- Meters gas into one burner of a griddle and carries the front of the burner's mixer.
- Flow: 8.8 kW of natural gas at 1.0 kPa.
- Datum: the shoulder of the control's outlet; z along the gas flow.
- Outlet: male thread 3/8-27 UNS, 9.5 mm long from the shoulder.
- Mixer: bore 18 mm, front face at z = 20. Its air windows start at z = 29 and must stay open.
- The burner weighs under 15 N in all, and is slid on and off along z.
- A fitter changes this piece for another gas, with a spanner.
- 4,000 a year.

The orifice comes first. At 1.0 kPa natural gas leaves at about 51.6 m/s. With a discharge factor of 0.85, a 2.6 mm hole passes 0.85 × 5.31 × 51.6 = 233 cm³/s, which is 8.8 kW.

I turn the piece from 19 mm hexagon brass bar: it drills cleanly, and the bar's own flats take the spanner. The hexagon is 18 mm long and ends 2 mm short of the mixer.

From there a round nose of 17.4 mm runs to z = 26. It enters the mixer by 6 mm with 0.3 mm of room all round, so it centres the jet and carries the burner's front. It ends 3 mm before the air windows. A 2 mm chamfer guides the mixer on.

Inside, 11 mm of thread takes the whole outlet. A 5 mm passage then leads close to the tip, so the small drill has only about 4 mm to cut.

One flat bears the size of the orifice, because hoods for two gases otherwise differ only in that small hole. Left in for propane at 2.5 kPa, this one would pass about the same 233 cm³/s, but at 93 MJ/m³ that is 22 kW, 2.5 times the burner's rate. So "2.6" is stamped in figures 3 mm high and 0.3 mm deep, between z = 12 and the nose, where the stamp can't pinch the thread.

CAD program (CadQuery, mm):

```python
"""Orifice hood."""

from math import cos, radians, tan
import cadquery as cq

HOOD_THREAD = (9.525, 0.941)
THROAT_D = 18
HOOD_AF = 19
HOOD_HEX = 18
HOOD_L = 26
ORIFICE = 2.6
MARK_H, MARK_DEPTH, MARK_Z = 3, 0.3, 15  # the orifice's size, stamped on a flat clear of the thread
HOOD_TAP, HOOD_CORE, HOOD_WAY, NOSE_D, NOSE_CHAMFER = 11, 13.5, (5, 21), THROAT_D - 0.6, 2
POINT = tan(radians(31))  # height of a 118 degree drill point for each mm of radius


def turned(*profile):
    """A solid of revolution about z, from (radius, z) points."""
    return cq.Workplane("XZ").polyline(profile).close().revolve(360, (0, 0), (0, 1))


d, pitch = HOOD_THREAD
core, (way, depth) = round(d - pitch, 1) / 2, HOOD_WAY

hood = (
    cq.Workplane("XY")
    .polygon(6, HOOD_AF / cos(radians(30)))
    .extrude(HOOD_HEX)
    .faces(">Z")
    .workplane()
    .circle(NOSE_D / 2)
    .extrude(HOOD_L - HOOD_HEX)
    .faces(">Z")
    .chamfer(NOSE_CHAMFER)
)
hood = hood.cut(
    turned((0, 0), (d / 2, 0), (d / 2, HOOD_TAP), (core, HOOD_TAP), (core, HOOD_CORE), (0, HOOD_CORE + core * POINT))
)
hood = hood.cut(turned((0, 0), (way / 2, 0), (way / 2, depth), (0, depth + way / 2 * POINT)))
hood = hood.cut(cq.Workplane("XY").circle(ORIFICE / 2).extrude(HOOD_L))
mark = cq.Workplane("XZ", origin=(0, MARK_DEPTH - HOOD_AF / 2, MARK_Z))
hood = hood.cut(mark.text(str(ORIFICE), MARK_H / 0.72, 1))  # figures are about 0.72 of the font's size

result = hood
```
